The suction fan of a small cleaning robot has a spiral housing that is open at the back. This part closes it and joins it to the motor, which the robot holds by its can.

Datum: the motor's axis and its mounting face, in mm.

- Motor: 80 g, nose 10 mm across and 1.7 high, two M2.5 threads at (0, ±8). It stalls at 35 mN m.
- The impeller's back runs 5 mm in front of the motor's face.
- The spiral's inside has corners (−45, 34), (−45, 12), (−27.5, 12), (−27.5, −29), (31.5, −29) and (31.5, 34). The last four are rounded by 3.5, 27.5, 29 and 31. Its wall is 2 mm thick, and the side at x = −45 is the outlet.
- The housing has holes for 2.2 mm thread-forming screws at (25.8, −23.3), (−22.3, −23.8) and (25.2, 27.7).
- The impeller must sit centred in the housing without adjustment.
- Yearly need: 50,000.

A flat ABS plate, 2 mm thick, is enough here. Even at stall the motor's torque puts only 35 / 16 = 2.2 N on each of its screws. The plate leaves 3 mm to the impeller, which is room for the heads of the motor's screws.

Its outline is the spiral's, 2 mm larger all round to cover the housing's wall, with a rounded ear at each of the three housing screws. It also closes the fourth side of the outlet, so the housing needs no side core for it.

Centring is built in. The motor's nose sits in a 10.1 mm hole. Three pegs, 1.8 mm thick and 1.5 mm high, stand 0.2 mm inside the spiral's wall at bottom, side and top. They place the housing up, down and toward the outlet while its screws go in; the other way, only the screws hold it. Once tight, the screws centre it all ways: their play in the 2.4 mm holes is (2.4 − 2.2) / 2 = 0.1 mm, less than the pegs' 0.2 mm.

Every feature draws straight, which keeps the mould simple. It is fed through the back, away from the air.

CAD program (build123d, mm):

```python
"""Fan cover."""

from math import acos, cos, radians, sin, tan
from build123d import *

THIN = 2
DRAFT = 0.5
CLEAR_S = 2.4
FAN_SCREWS = [(25.8, -23.3), (-22.3, -23.8), (25.2, 27.7)]
FAN_MOTOR_HOLES = 8
VIA = None  # marks the middle point of an arc in an outline
SIDES = (1, -1)  # above and below the motor's axis


def outline(points):
    """A face through (x, y) corners; (x, y, r) is a rounded corner, (x, y, VIA) the middle of an arc."""
    run = []
    for k, point in enumerate(points):
        here = Vector(point[:2])
        if len(point) == 2 or point[2] is VIA:
            run.append((here, len(point) == 3))
            continue
        back, on = ((Vector(points[(k + step) % len(points)][:2]) - here).normalized() for step in (-1, 1))
        half = acos(back.dot(on)) / 2
        reach, crown = point[2] / tan(half), point[2] / sin(half) - point[2]
        run += [(here + back * reach, False), (here + (back + on).normalized() * crown, True), (here + on * reach, False)]
    edges = []
    for k, (here, middle) in enumerate(run):
        after, after_is_middle = run[(k + 1) % len(run)]
        if middle:
            edges.append(Edge.make_three_point_arc(run[k - 1][0], here, after))
        elif not after_is_middle and (after - here).length > 1e-6:
            edges.append(Edge.make_line(here, after))
    face = Face(Wire(edges))
    return face if face.normal_at().Z > 0 else outline(points[::-1])


def disc(r, at=(0, 0)):
    return Face(Wire.make_circle(r, Plane((*at, 0))))


def polar(r, angle, at=(0, 0)):
    return at[0] + r * cos(radians(angle)), at[1] + r * sin(radians(angle))


def grown(points, by):
    """The corners of an anticlockwise outline, moved outward."""
    out = []
    for k, point in enumerate(points):
        here = Vector(point[:2])
        come, go = (here - Vector(points[k - 1][:2])).normalized(), (Vector(points[(k + 1) % len(points)][:2]) - here).normalized()
        moved = here + Vector(come.Y + go.Y, -come.X - go.X) * (by / (1 + come.dot(go)))
        out.append((moved.X, moved.Y, *(max(r + by * (1 if come.cross(go).Z > 0 else -1), 1) for r in point[2:])))
    return out


def pad(faces, z0, z1, draft=DRAFT, mode=Mode.ADD, plane=Plane.XY):
    """Extrudes from z0, where the outline is true, to z1, narrowing by the draft."""
    faces = faces if isinstance(faces, list) else [faces]
    solids = [extrude(face, amount=abs(z1 - z0), taper=draft, mode=Mode.PRIVATE).solid() for face in faces]
    return add([plane.location * Pos(0, 0, z0) * (solid if z1 > z0 else solid.mirror(Plane.XY)) for solid in solids], mode=mode)


def pocket(faces, z0, z1, draft=DRAFT, plane=Plane.XY):
    return pad(faces, z0, z1, draft, Mode.SUBTRACT, plane)


SCROLL = [(-45, 34), (-45, 12), (-27.5, 12, 3.5), (-27.5, -29, 27.5), (31.5, -29, 29), (31.5, 34, 31)]

with BuildPart() as part:
    pad([outline(grown(SCROLL, THIN)), *(disc(3, at) for at in FAN_SCREWS)], 0, THIN, 0)
    pad([disc(0.9, polar(r, a)) for r, a in ((27.9, -90), (30.4, 0), (32.9, 90))], THIN, THIN + 1.5, 0)  # pegs that place the housing for its screws
    pocket([disc(5.05), *(disc(1.35, (0, s * FAN_MOTOR_HOLES)) for s in SIDES), *(disc(CLEAR_S / 2, at) for at in FAN_SCREWS)], 0, THIN, 0)

result = part.part
```
